Sound from the back of a loudspeaker must not wander through a robot's hollow body to its microphones. Please design the enclosure behind the speaker.

All sizes are from the flat seat that the speaker lies on, z into the body:

- Seat: 84 x 84 mm with 8 mm corners, M3 threads on a 53 mm square, 6 mm deep.
- Speaker: 66 mm square frame, 2 mm thick with its gasket, holes on the same 53 mm square. Basket and magnet reach z = 35 and stay within 60 mm diameter.
- Lead: 3 mm thick, leaving on the speaker's axis.
- Room: up to z = 60 in the finished robot. Speaker and enclosure are fitted in the empty shell, before it is lowered over the chassis.

The same four screws should hold speaker and enclosure. The speaker weighs 140 g. Two per robot, 200 a year.

A closed cup, open toward the seat, shuts the speaker's back off. At 200 a year it is printed in ABS, standing on its closed end, so neither walls nor posts need support.

It covers the whole 84 mm seat and is 44 mm deep with 2 mm walls. Inside that leaves 42 mm, so the magnet at 35 mm has 7 mm behind it, which the lead crosses straight.

Four 8 mm posts run from the closed end to 2 mm short of the seat, the thickness of the speaker's frame. The screws pass through them, so one M3 x 50 at each corner clamps speaker and box together: 44 mm of box and 6 mm of thread.

The lead leaves through a 3.4 mm hole on the axis, only 0.4 mm wider than the lead, so little sound escapes there.

CAD program (FreeCAD, mm):

```python
"""Speaker box. It shuts the speaker's back off from the body, and so from the microphones; its posts clamp the speaker."""

import FreeCAD as App
import Part
from FreeCAD import Vector

SPEAKER_PITCH = 53
SPEAKER_POD = 84
SPEAKER_BOX_H = 44
SPEAKER_BOX_WALL = 2
CLEAR = {2: 2.4, 2.5: 2.9, 3: 3.4, 4: 4.5, 5: 5.5, 6: 6.6}  # ISO 273 clearance holes


def square(x):
    return [(i * x / 2, j * x / 2) for i in (-1, 1) for j in (-1, 1)]


def rounded_box(size, radius, height):
    block = Part.makeBox(size, size, height, Vector(-size / 2, -size / 2, 0))
    upright = [e for e in block.Edges if e.BoundBox.ZLength > height / 2]
    return block.makeFillet(radius, upright)


def cylinders(d, places, z, height):
    return [Part.makeCylinder(d / 2, height, Vector(x, y, z)) for x, y in places]


inside = SPEAKER_POD - 2 * SPEAKER_BOX_WALL
box = rounded_box(SPEAKER_POD, 8, SPEAKER_BOX_H)
box = box.cut(rounded_box(inside, 8 - SPEAKER_BOX_WALL, SPEAKER_BOX_H - SPEAKER_BOX_WALL))
box = box.multiFuse(cylinders(8, square(SPEAKER_PITCH), 2, SPEAKER_BOX_H - 2)).removeSplitter()
box = box.cut(cylinders(CLEAR[3], [(0, 0), *square(SPEAKER_PITCH)], 0, SPEAKER_BOX_H))  # the first is for the lead

result = box
Part.show(result)
```
